Design the base cover of a small servo, which closes the case, keeps the motor from dropping out of its seat and clamps the circuit board. The base is z 0 and x runs from mid-body (mm): the case above ends at z 5.5, with an outline of 32.2 × 16.6 and an opening of 30.4 × 14.8 less a post in each corner that reaches 1.7 inward from its screw's axis, the motor's flat rear lies at z 1.7 about x −7.3 with a 4 boss 0.4 proud, and the 14.4 wide board has its underside at z 6.45 and ledges above it at x 3.25 and 11, with tall parts along its edges between x 3.75 and 10.5. Four 1.6 screws with heads 2.8 across and 1.1 high enter from below at x ±14.4, y ±6.6 and may not stand out, a rubber cable entry needs a gap 4.4 wide from z 3.6 up at the +x end, and 30,000 are wanted a year.

This cover locates and clamps but carries no gear load, so a plain two-plate moulding in PA6-GF30 does it.

A lip 0.8 mm high along each long side enters the case with 0.05 mm of play. At x 3.25 and 11, right under the board's ledges, the lips carry narrow ridges 0.3 mm high. These overlap the board by 0.15 mm and crush. Ridges of 0.2 mm would overlap by 0.05 mm, which is too little: a 0.8 mm board may come 0.08 mm thin, and would then lie loose by 0.03 mm even between perfect mouldings. The 0.15 mm takes up the thin board and 0.07 mm of error in the mouldings. Between the ridges the lips are left out, to clear the parts along the board's edges.

A ring on the 1.1 mm floor ends 0.1 mm short of the motor's rear and surrounds its boss. The motor can't leave its seat, yet the cover still closes on its seam.

The screw heads lie in corner recesses 1.25 mm deep, under posts that run on for 4.25 mm to the seam. The recesses are open to both sides, which spares thin walls round the heads. The notch for the cable entry opens upward, so the core forms it without a slide.

CAD program (FreeCAD, mm):

```python
"""Bottom cover."""

import math
import FreeCAD as App
import Part
from FreeCAD import Vector

LENGTH = 32.4
WIDTH = 16.8
CORNER = 0.8
BASE_EDGE = 0.5
DRAFT = 0.5
LOWER_SEAM = 5.5
UPPER_SEAM = 18.3
OUTPUT_X = 8.25
SCREW_X, SCREW_Y = 14.4, 6.6
RECESS_R, RECESS_DEPTH = 1.5, 1.25
WALL, RIB, FLOOR = 0.9, 0.9, 1.1
FIT = 0.05
INNER_R = 0.4
ROOT_R = 0.25
POST_R = 1.7
SCREW_HOLE = 1.75
PAD_TOP = RECESS_DEPTH + 1.05
LIP_T, LIP_H, LIP_GAP = 0.8, 0.8, 6.75
LEDGE_X = (3.25, 11.0)
RIDGE_H = 0.3
PIN_PITCH, OUTPUT_PITCH = 6.7, 8.85
CENTRE_X = OUTPUT_X - OUTPUT_PITCH
MOTOR_X = CENTRE_X - PIN_PITCH
MOTOR_Z = 16.7
MOTOR_L = 15
MOTOR_GAP = 0.1
MOTOR_BOSS_D = 4
BOARD = (12.6, 14.4)
LEAD_Z = 4.75
NOTCH = (4.4, 2.3)


def lean(height, angle=DRAFT):
    """How far a drafted wall moves in over that height."""
    return height * math.tan(math.radians(angle))


WAIST = lean(UPPER_SEAM - LOWER_SEAM)  # the case is widest at the upper seam
LOW_ROOM = (LENGTH / 2 - WAIST - WALL, WIDTH / 2 - WAIST - WALL)
SCREWS = [(sx * SCREW_X, sy * SCREW_Y) for sx in (1, -1) for sy in (1, -1)]


def edges_at(part, z):
    return [e for e in part.Edges if all(abs(v.Z - z) < 1e-4 for v in e.Vertexes)]


def all_round(quarter):
    """A closed profile from the corner arcs of its first quadrant.

    Each arc is (x, y, radius, start, end), counter-clockwise round the profile;
    a hollow corner has its end angle below its start angle.
    """
    half = quarter + [(-x, y, r, 180 - end, 180 - start) for x, y, r, start, end in reversed(quarter)]
    return half + [(-x, -y, r, start + 180, end + 180) for x, y, r, start, end in half]


def profile_wire(profile, z, inset=0.0):
    """The profile's wire at height z, moved in by inset."""
    arcs = []
    for x, y, r, start, end in profile:
        r = r - inset if end > start else r + inset
        angles = [math.radians(a) for a in (start, (start + end) / 2, end)]
        arcs.append([Vector(x + r * math.cos(a), y + r * math.sin(a), z) for a in angles])
    edges = []
    for i, arc in enumerate(arcs):
        edges.append(Part.Arc(*arc).toShape())
        following = arcs[(i + 1) % len(arcs)][0]
        # touching arcs need no line between them
        if arc[2].distanceToPoint(following) > 1e-6:
            edges.append(Part.makeLine(arc[2], following))
    return Part.Wire(edges)


def drafted(profile, z, height, angle=DRAFT, end_r=0):
    """The profile extruded from z with its walls leaning in, and its far edges rounded by end_r."""
    near = profile_wire(profile, z)
    far = profile_wire(profile, z + height, lean(abs(height), angle))
    solid = Part.makeLoft([near, far], True, True)
    if end_r:
        solid = solid.makeFillet(end_r, edges_at(solid, z + height))
    return solid


def outline(inset=0.0):
    return all_round([(LENGTH / 2 - CORNER, WIDTH / 2 - CORNER, CORNER - inset, 0, 90)])


def corners(radius, height, angle):
    """Four corner blocks, each rounded about its case screw."""
    side = 8
    block = drafted(all_round([(side / 2 - radius, side / 2 - radius, radius, 0, 90)]), 0, height, angle)
    x, y = SCREW_X - radius + side / 2, SCREW_Y - radius + side / 2
    return [block.translated(Vector(sx * x, sy * y, 0)) for sx in (1, -1) for sy in (1, -1)]


def room(half, inset=0.0, post=POST_R):
    """The space between the walls and the four screw posts."""
    x, y = half[0] - inset, half[1] - inset
    # a wall close to the screw's centre line meets the post on its round
    reach = post + INNER_R
    turn = math.asin(max(0, SCREW_Y - (y - INNER_R)) / reach)
    t = math.degrees(turn)
    return all_round([
        (x - INNER_R, SCREW_Y - reach, INNER_R, 0, 90),
        (SCREW_X, SCREW_Y, post, 270, 180 + t),
        (SCREW_X - reach * math.cos(turn), y - INNER_R, INNER_R, t, 90),
    ])


tray = (LOW_ROOM[0], LOW_ROOM[1] - FIT - LIP_T)
cover = drafted(outline(WAIST), LOWER_SEAM, -LOWER_SEAM)
cover = cover.makeFillet(BASE_EDGE, edges_at(cover, 0))
cover = cover.cut(corners(RECESS_R, RECESS_DEPTH, 2 * DRAFT))

# a lip along each side enters the middle case; its ridges crush against the board
lip = drafted(room(LOW_ROOM, FIT, POST_R + FIT), LOWER_SEAM, LIP_H, 10 * DRAFT)
ridges = []
for x in LEDGE_X:
    y, z = -BOARD[1] / 2, LOWER_SEAM + LIP_H
    foot, crest = 1.25 * RIDGE_H, 0.25 * RIDGE_H
    section = Part.makePolygon([
        Vector(x - foot, y, z),
        Vector(x + foot, y, z),
        Vector(x + crest, y, z + RIDGE_H),
        Vector(x - crest, y, z + RIDGE_H),
        Vector(x - foot, y, z),
    ])
    ridges.append(Part.Face(section).extrude(Vector(0, BOARD[1], 0)))
lip = lip.multiFuse(ridges)
lip = lip.cut(Part.makeBox(LENGTH, 2 * tray[1], LIP_H + RIDGE_H, Vector(-LENGTH / 2, -tray[1], LOWER_SEAM)))
# between the ridges the lips are left out, for the parts along the board's edges
lip = lip.cut(Part.makeBox(LIP_GAP, WIDTH, LIP_H, Vector(sum(LEDGE_X) / 2 - LIP_GAP / 2, -WIDTH / 2, LOWER_SEAM)))
cover = cover.fuse(lip).removeSplitter()

# tray, with a ring that keeps the motor in its seat
cover = cover.cut(drafted(room(tray), LOWER_SEAM, PAD_TOP - LOWER_SEAM))
cover = cover.cut(drafted(room(tray, lean(LOWER_SEAM - PAD_TOP), RECESS_R + WALL + 0.1), PAD_TOP, FLOOR - PAD_TOP, end_r=ROOT_R))
ring_h = MOTOR_Z - MOTOR_L - MOTOR_GAP - FLOOR
ring_at = Vector(MOTOR_X, 0, FLOOR)
ring = Part.makeCylinder(MOTOR_BOSS_D + RIB, ring_h, ring_at).cut(Part.makeCylinder(MOTOR_BOSS_D, ring_h, ring_at))
cover = cover.fuse(ring).removeSplitter()

# screw holes and the grommet's notch
cover = cover.cut([Part.makeCylinder(SCREW_HOLE / 2, LOWER_SEAM, Vector(x, y, 0)) for x, y in SCREWS])
cover = cover.cut(Part.makeBox(4 * WALL, NOTCH[0], NOTCH[1], Vector(LENGTH / 2 - 2 * WALL, -NOTCH[0] / 2, LEAD_Z - NOTCH[1] / 2)))

result = cover.removeSplitter()
Part.show(result)
```
